An upright aluminium plate carries the drives of a benchtop dispenser and stands on a thin sheet floor. Each end of the plate needs a brace behind it. Measure from the corner where the plate's rear face, its end and the floor meet.

- Plate: two tapped M4 holes, 11 mm in from the end, 25 and 80 mm up.
- Floor: two 4.5 mm holes, 11 mm in from the end, 25 and 80 mm back. Screws enter them from below, and nobody can hold a nut above.
- Load: a hand on the machine tips the plate forward with 5.6 N m. Assume that one brace takes it all.
- Room: a drive bracket begins 18 mm in from the plate's end; 105 mm is free behind the plate.
- Dry, indoors.
- 400 a year, half for each end.

Left and right ends would normally need two mirrored braces. The hole pattern is the same on plate and floor, so I make both flanges alike, and one piece turned over serves both ends until its nuts are pressed in.

It is 1.9 mm steel, laser cut and bent: a triangular web with 95 mm legs and two 17 mm flanges, which stay inside the 18 mm of room. The bends stop 12 mm short of the corner, so they do not run into each other.

All four holes are 5.4 mm. On the floor they take pressed-in M4 nuts, so the screws need no second hand. On the plate they leave 1.4 mm of play round an M4 screw. The nuts make a brace left or right: 200 a year get them in one flange, and 200 in the other. They sit only 6 mm from the flange's free edge, and M4 press-in nuts want about 6.9 mm; left free, that edge bulges and grips them less. A flange of 11 + 6.9 = 17.9 mm would leave only 0.1 mm to the drive bracket, too little for a bent part. So I keep 17 mm, and have the nuts pressed in with the flange in a steel nest, which holds it tight between its free edge and the back of the web.

The 5.6 N m pulls on the upper screw with 5600 / 80 = 70 N. That force acts 9.1 mm from the web; over a strip 20 mm wide it gives about 53 MPa, well within mild steel.

The part in build123d (millimetres):

```python
"""Gusset. The web lies on z = 0; its two flanges are alike, so that one piece serves left and right."""

from build123d import *

SHEET = 1.9
CLINCH = {2.5: (4.2, 6.3, 1.5), 3: (4.2, 6.3, 1.5), 4: (5.4, 7.9, 2), 5: (6.4, 8.7, 2)}  # hole, body, height
GUSSET_L, GUSSET_FLANGE, GUSSET_HOLE, GUSSET_HOLES = 95, 17, 11, (25, 80)
X, Y, Z = Vector(1, 0, 0), Vector(0, 1, 0), Vector(0, 0, 1)
DOWN = (Align.CENTER, Align.CENTER, Align.MAX)


def outline(points):
    """A polygon; a third number rounds its corner."""
    with BuildSketch() as shape:
        with BuildLine():
            Polyline(*[p[:2] for p in points], close=True)
        face = make_face().face()
        if face.normal_at().Z < 0:
            add(-face, mode=Mode.REPLACE)
        for p in points:
            if len(p) > 2:
                fillet(shape.vertices().sort_by_distance((p[0], p[1], 0))[0], p[2])
    return shape.sketch


def angle_section(a, b, t):
    """Sheet bent square at a radius of one thickness: legs a along x and b along y from the outer corner."""
    with BuildSketch() as section:
        with Locations((2 * t, 2 * t)):
            Circle(2 * t)
            Circle(t, mode=Mode.SUBTRACT)
        Rectangle(2 * t, 2 * t, align=Align.MIN, mode=Mode.INTERSECT)
        if a > 2 * t:
            with Locations((2 * t, 0)):
                Rectangle(a - 2 * t, t, align=Align.MIN)
        with Locations((0, 2 * t)):
            Rectangle(t, b - 2 * t, align=Align.MIN)
    return section.sketch


def bore(points, d, depth, plane=Plane.XY, point=False):
    """Holes that go into a plane, against its normal; a drilled one ends in the drill's point."""
    with BuildPart() as holes:
        with Locations(plane.location), Locations(*points):
            Cylinder(d / 2, depth, align=DOWN)
            if point:
                with Locations((0, 0, -depth)):
                    Cone(0, d / 2, 0.3 * d, align=DOWN)
    return holes.part


bend, start = 2 * SHEET, 12
middle, length = (start + GUSSET_L) / 2, GUSSET_L - start
with BuildPart() as gusset:
    extrude(outline([(bend, start), (start, bend), (GUSSET_L, bend), (GUSSET_L, start, 2), (start, GUSSET_L, 2), (bend, GUSSET_L)]), amount=SHEET)
    for along, inward in ((X, Y), (Y, X)):
        extrude(Plane(along * middle, inward, inward.cross(Z)) * angle_section(0, GUSSET_FLANGE, SHEET), amount=length / 2, both=True)
        for h in GUSSET_HOLES:  # the flange's free edge is held in a nest while its nuts are pressed in
            add(bore([(0, 0)], CLINCH[4][0], SHEET, Plane(along * h + Z * GUSSET_HOLE, Z, -inward)), mode=Mode.SUBTRACT)

result = gusset.part
```
